Needed, 300 a year: the plate that carries a robot's vertical axis along its bridge, past a fixed front band. Datum is the plate's centre on the guide blocks' faces, z forward. Blocks sit at (±24, ±36) with M3 threads 15 x 20 apart; the band covers heights ±36 from z 13 to 14.5, and fixed covers leave heights -52.5 to 54 free. The vertical axis's plate mounts at z 20 with M5 screws at (±38.5, ±44) and 6 mm dowels at (24, ±44), and 3 kg hang 130 ahead. A belt clamp, 30 long from height 10.4 to 18.4, rises to z 5 with M4 threads at (±10, 14.4), and the jaw under it, with its screw heads, reaches down to height 2.2 and up to z 4.5; a flag has M3 screws at (±4, -5), and a cable bracket on top has them at x ±50, z 5. Three cables, 4 mm at most, pass down through the top behind that plate. End buffers stand 210 either side of mid-travel; the stroke is ±150.

The band stands in the way, so the plate reaches round it. A 114 x 102 x 10 mm base lies behind the band, and two ribs, 13 wide and 10 high, pass above and below it with 2 mm to spare. Base and ribs are milled from one piece of 6061, which leaves no joint between plate and ribs.

At 57 mm from centre to end, the plate meets the buffers 3 mm past the stroke.

The ribs hold the M5 threads and pressed dowels. With the threads 88 mm apart in height, the 3 kg pull the upper pair with only 30 N x 110 / 88 = 38 N. Where the ribs cover the block screws, 6.5 mm holes let the heads and key through.

The clamp's pocket is 5 deep and open at one end, so the plate slides off with the belt still clamped. A notch 13 wide through the upper rib passes the cables.

The part in FreeCAD (millimetres):

```python
"""X carriage."""

import FreeCAD as App
import Part
from FreeCAD import Vector

LEAD_IN = 0.4
CLEAR = {3: 3.4, 4: 4.5, 5: 5.5, 6: 6.6, 8: 9}
COUNTERBORE = {3: (6.5, 3.2), 4: (8, 4.4), 5: (10, 5.4), 6: (11, 6.5), 8: (15, 8.5)}
DOWEL_L = 16
DOWEL_SEAT = 5.98
UP = Vector(0, 0, 1)
BACK = Vector(0, 1, 0)
BOTH = (-1, 1)
CARRIAGE_Z = 28
CARRIAGE_T = 10
PULLEY_R = 9.2
BELT_T = 1.2
CLAMP_L = 30
CLAMP_T = 8
CLAMP_SEAT = 33
CLAMP_Y = PULLEY_R + BELT_T
CLAMP_SCREWS = [(s * 10, CLAMP_Y + CLAMP_T / 2) for s in BOTH]
FLAG_REACH = 15
FLAG_HOLES = [(s * 4, FLAG_REACH) for s in BOTH]
BUFFER_L = 10
OVERTRAVEL = 3
MGN12 = (12, 8, 25, 27, 34.7, 13, 3, 15, 20, 3.5)
XY_TRAVEL = 300
XY_SENSOR = (-158, -20)
WEB_DOWEL = 4.5
COLUMN_X = 230
END_T = 10
X_GAUGE = 36
X_BLOCKS = 24
X_CARRIAGE_HALF = (COLUMN_X - END_T - BUFFER_L - OVERTRAVEL - XY_TRAVEL / 2, 51)
BRIDGE_RIB, RIB_SCREW, RIB_DOWEL, CABLE_NOTCH = (90, 13, 10), (38.5, 44), 24, (13, 34.5)  # on the carriage
BRACKET_SCREWS = (-50, 50)


def level(z, points, at=(0, 0)):
    return [Vector(at[0] + x, at[1] + y, z) for x, y in points]


def block(x, y, z):
    (x0, x1), (y0, y1), (z0, z1) = (sorted(v) if isinstance(v, tuple) else (-v, v) for v in (x, y, z))
    return Part.makeBox(x1 - x0, y1 - y0, z1 - z0, Vector(x0, y0, z0))


def holes(seats, d, depth, way=UP):
    return [Part.makeCylinder(d / 2, depth, p, -way) for p in seats]


def bored(seats, d, depth, lead_in=LEAD_IN):
    """A bore with a lead-in at its mouth."""
    mouths = [Part.makeCone(d / 2 + lead_in, d / 2 - lead_in, 2 * lead_in, p, -UP) for p in seats]
    return holes(seats, d, depth) + mouths


def counterbored(seats, m, depth):
    return holes(seats, CLEAR[m], depth) + holes(seats, *COUNTERBORE[m])


def countersunk(seats, m, depth):
    """For ISO 10642 heads."""
    heads = [Part.makeCone(1.12 * m, 0.12 * m, m, p, -UP) for p in seats]
    return holes(seats, CLEAR[m], depth) + heads


def pocket(x, y, z, radius):
    box = block(x, y, z)
    return box.makeFillet(radius, [e for e in box.Edges if abs(e.Curve.Direction.z) > 0.9])


def block_holes(guide, centres):
    return [(x + a * guide[7] / 2, y + b * guide[8] / 2) for x, y in centres for a in BOTH for b in BOTH]


def carriage_features(guide, centres, flag_at, end):
    """On a plate from z = 0: the guide blocks' screws, the flag's holes, and the belt clamp's seat, which runs out at the end so that the plate slides off the clamp."""
    cuts = counterbored(level(CARRIAGE_T, block_holes(guide, centres)), 3, CARRIAGE_T)
    cuts.append(pocket((-CLAMP_L / 2 - 1.5, end + 5), (1, CLAMP_Y + CLAMP_T + 1.5), (0, CLAMP_SEAT - CARRIAGE_Z), 3.5))
    cuts += countersunk(level(CARRIAGE_T, CLAMP_SCREWS), 4, CARRIAGE_T)
    cuts += holes(level(CARRIAGE_T, FLAG_HOLES, flag_at), 3, CARRIAGE_T)
    return cuts


X_BLOCK_AT = [(a * X_BLOCKS, b * X_GAUGE) for b in BOTH for a in BOTH]
RIB_SCREWS, RIB_DOWELS = [(a * RIB_SCREW[0], b * RIB_SCREW[1]) for a in BOTH for b in BOTH], [(RIB_DOWEL, s * RIB_SCREW[1]) for s in BOTH]


def make_x_carriage():
    """Its two ribs reach through the slots beside the band, and carry the Z plate on two dowels."""
    (l, w, h), edge = BRIDGE_RIB, X_CARRIAGE_HALF[1]
    top = CARRIAGE_T + h
    plate = block(*X_CARRIAGE_HALF, (0, CARRIAGE_T))
    ribs = [block(l / 2, (s * edge, s * (edge - w)), (CARRIAGE_T, top)) for s in BOTH]
    body = plate.multiFuse(ribs).removeSplitter()

    cuts = [pocket((-CABLE_NOTCH[0] / 2, CABLE_NOTCH[0] / 2), (CABLE_NOTCH[1], edge + 5), (0, top), 3.5)]
    cuts += carriage_features(MGN12, X_BLOCK_AT, (0, XY_SENSOR[1]), X_CARRIAGE_HALF[0])
    cuts += holes(level(top, block_holes(MGN12, X_BLOCK_AT)), COUNTERBORE[3][0], h)
    cuts += holes(level(top, RIB_SCREWS), 5, top)
    cuts += bored(level(top, RIB_DOWELS), DOWEL_SEAT, DOWEL_L - WEB_DOWEL + 1)
    cuts += holes([Vector(x, edge, CARRIAGE_T / 2) for x in BRACKET_SCREWS], 3, 9, BACK)
    for tool in cuts:
        body = body.cut(tool)
    return body.removeSplitter()


result = make_x_carriage()
Part.show(result)
```
